Each solenoid has two of these terminals, so 100,000 are needed a year. One end takes a heavy cable, and the other is a fixed contact inside a phenolic cap. Distances are from the cap's inner seating face, positive outward.
- Contact face for the moving bridge: at −8 mm, flat, as large as practical.
- Cap: 10.2 mm hole and 4.5 mm of wall. A socket 4.5 mm deep and up to 15 mm across can be shaped to suit; it must stop rotation.
- O-ring, 10 × 1.5 mm, slipped on from outside into a seat at 2.2 to 4.5 mm.
- Stacked outside: solder lug 0.6 mm (one terminal only), washer 2, thin nut 5, cable lug up to 3, lock washer 2.2, M10 nut 8.4 mm.
- Tightening: 15 Nm. The phenolic bears about 200 MPa.
- Current: 500 A for 30 s.

Copper serves as both conductor and contact, so one headed piece replaces a steel bolt with a contact riveted on. The head is 14 mm square and 8 mm thick, formed in the die with 1 mm corner radii. The square keys it in the cap, and its end is the contact face. At 15 Nm the stud pulls with about 7.5 kN; the head bears on 112 mm² round the hole, which is 67 MPa, a third of what the cap stands.

The M10 thread is rolled and carries 7,500 / 58 = 129 MPa, so the copper must stay work-hardened. At 500 A its root sees about 10 A/mm². Its run-out must lie between 4.5 and 6.5 mm from the seating face: below that the O-ring needs the plain 10 mm shank to seal on, and above it the thin nut needs full thread on the terminal without the solder lug.

The shank is 27.5 mm long. Its last 2.5 mm is turned to a 20° point, 8.2 mm at the tip with a rounded edge, so that the O-ring starts over the end without being cut. The price is thread: with the thickest stack, which ends at 25.7 mm, the nut's last 0.7 mm lies on the point. The thread's crests could still nick the ring, so it goes on greased, over a thimble that covers them.

The model, in CadQuery:

```python
"""Main stud."""

import math
import cadquery as cq

BREAK = 0.4  # rounds the edge of the point
STUD_D = 10
STUD_L, STUD_AF, STUD_HEAD, STUD_HEAD_R = 27.5, 14, 8, 1  # the square head bears on 110 mm2
STUD_POINT = 2.5  # lead-in for the O-ring, from the thread's root
SEAL_ANGLE = 20


def lean(height, angle):
    return height * math.tan(math.radians(angle))


stud = (
    cq.Workplane("XZ")
    .polyline([
        (0, 0),
        (STUD_D / 2, 0),
        (STUD_D / 2, STUD_L - STUD_POINT),
        (STUD_D / 2 - lean(STUD_POINT, SEAL_ANGLE), STUD_L),
        (0, STUD_L),
    ])
    .close()
    .revolve(360, (0, 0), (0, 1))
    .edges(">Z")
    .fillet(BREAK)
)

# the head is the fixed contact
head = (
    cq.Workplane("XY")
    .rect(STUD_AF, STUD_AF)
    .extrude(-STUD_HEAD)
    .edges("|Z")
    .fillet(STUD_HEAD_R)
)

result = stud.union(head)
```
